Needed: the ring that closes a catheter connector's swivel for good, 500,000 a year. It is fixed to a polycarbonate rotator and keeps a flanged hub inside, which must still turn freely. Heights are from the rotator's rim.

- Rotator: Ø11.32 outside at the rim, widening by 0.6° a side downwards; pocket Ø9.1 inside. Both edges of the rim are bevelled, 0.2 mm wide and 0.3 deep. Finger ribs, Ø12.7, end at −0.9.
- Hub: flange Ø8.8, top face at −0.8; above it a boss, Ø7.61 at the flange and 7.50 at +4.6, where the boss ends.
- The hub wants 0.1 mm of end play and 0.2 mm on the boss's diameter.
- The flange pushes up with 52 N.
- Nothing above the boss's end or beyond Ø14.
- Clear, single use, sterilised with ethylene oxide. No adhesive or melt may reach the hub.

Ultrasonic welding closes the swivel in one quick step and needs no adhesive near the moving hub. The ring is therefore polycarbonate like the rotator, injection moulded in a straight pull.

A ridge 0.4 mm wide and 0.3 high, on Ø10.2, melts into the rim. Its section of 0.06 mm² matches the room in the rim's two bevels. A short skirt slips over the barrel with 0.15 mm of play and centres the ring as the ridge melts. It ends above the finger ribs.

Inside the rim a dam reaches down to −0.7. It stands between the melt and the flange, leaves the 0.1 mm of end play, and takes the thrust. It also centres the ring at the start of the weld, while the unmelted ridge holds the ring 0.3 mm up: the skirt then reaches only the foot of the outer bevel, but the dam is 0.1 mm past the inner one, with the same play. The hole is 7.81 mm at the dam, so it overlaps the flange by about 0.5 mm, and 52 N gives some 4 MPa.

The top is flat for the welding horn. At Ø12.7 the ring is level with the finger ribs.

The model, in CadQuery:

```python
"""Retainer, drawn the right way up about Z. The rotator's rim, from which the brief counts heights, is at z = 19 (WELD_Z)."""

from math import radians, tan
import cadquery as cq

DRAFT = 0.6
PLAY = 0.2  # on the diameter of the hub's boss
BARREL_D = 11.4
GRIP_PARTING = 15.1
POCKET_D = 9.1
RETAINER_D, SKIRT_Z, RETAINER_STEP, RETAINER_TOP = 12.7, 18.4, 19.9, 21.6
WELD_Z, WELD_PLAY = 19.0, 0.15  # the play is on the diameters of skirt and dam
DAM_Z = 18.3  # a lip inside the rim, which keeps the melt from the flange and takes its thrust
DIRECTOR_D, DIRECTOR_W, DIRECTOR_H = 10.2, 0.4, 0.3  # the ridge that melts
BOSS_D, BOSS_TOP = 7.5, 23.6


def drafted(length, draft=DRAFT):
    """What the draft adds to a diameter over a length."""
    return 2 * length * tan(radians(draft))


def turned(*outline, rounds=None):
    """A solid of revolution about Z from (diameter, height) corners; rounds gives a radius by corner number."""
    corners = [(d / 2, z) for d, z in outline]
    section = cq.Sketch().polygon(corners + corners[:1])
    for corner, radius in (rounds or {}).items():
        x, z = corners[corner]
        section = section.vertices(cq.selectors.NearestToPointSelector((x, z, 0))).fillet(radius).reset()
    return cq.Workplane("XZ").placeSketch(section).revolve(360, (0, 0, 0), (0, 1, 0))


def energy_director():
    """The ridge under the retainer that the ultrasonic weld melts into the barrel's rim."""
    # Drawn as moulded, inside the rim that it fuses with
    return turned((DIRECTOR_D - DIRECTOR_W, WELD_Z), (DIRECTOR_D, WELD_Z - DIRECTOR_H), (DIRECTOR_D + DIRECTOR_W, WELD_Z))


hole, dam = BOSS_D + drafted(BOSS_TOP - RETAINER_TOP) + PLAY, POCKET_D - WELD_PLAY
bore, skirt = BARREL_D - drafted(SKIRT_Z - GRIP_PARTING) + WELD_PLAY, RETAINER_D - 0.1
retainer = turned(
    # Skirt, a slip fit over the barrel
    (bore, WELD_Z), (bore, SKIRT_Z), (skirt - drafted(RETAINER_STEP - SKIRT_Z), SKIRT_Z), (skirt, RETAINER_STEP),
    # Ring, and the dam behind the hub's flange
    (RETAINER_D, RETAINER_STEP), (RETAINER_D - drafted(RETAINER_TOP - RETAINER_STEP), RETAINER_TOP),
    (hole, RETAINER_TOP), (hole + drafted(RETAINER_TOP - DAM_Z), DAM_Z), (dam, DAM_Z), (dam, WELD_Z),
    rounds={1: 0.1, 2: 0.15, 5: 0.3})

result = retainer.union(energy_director())
```
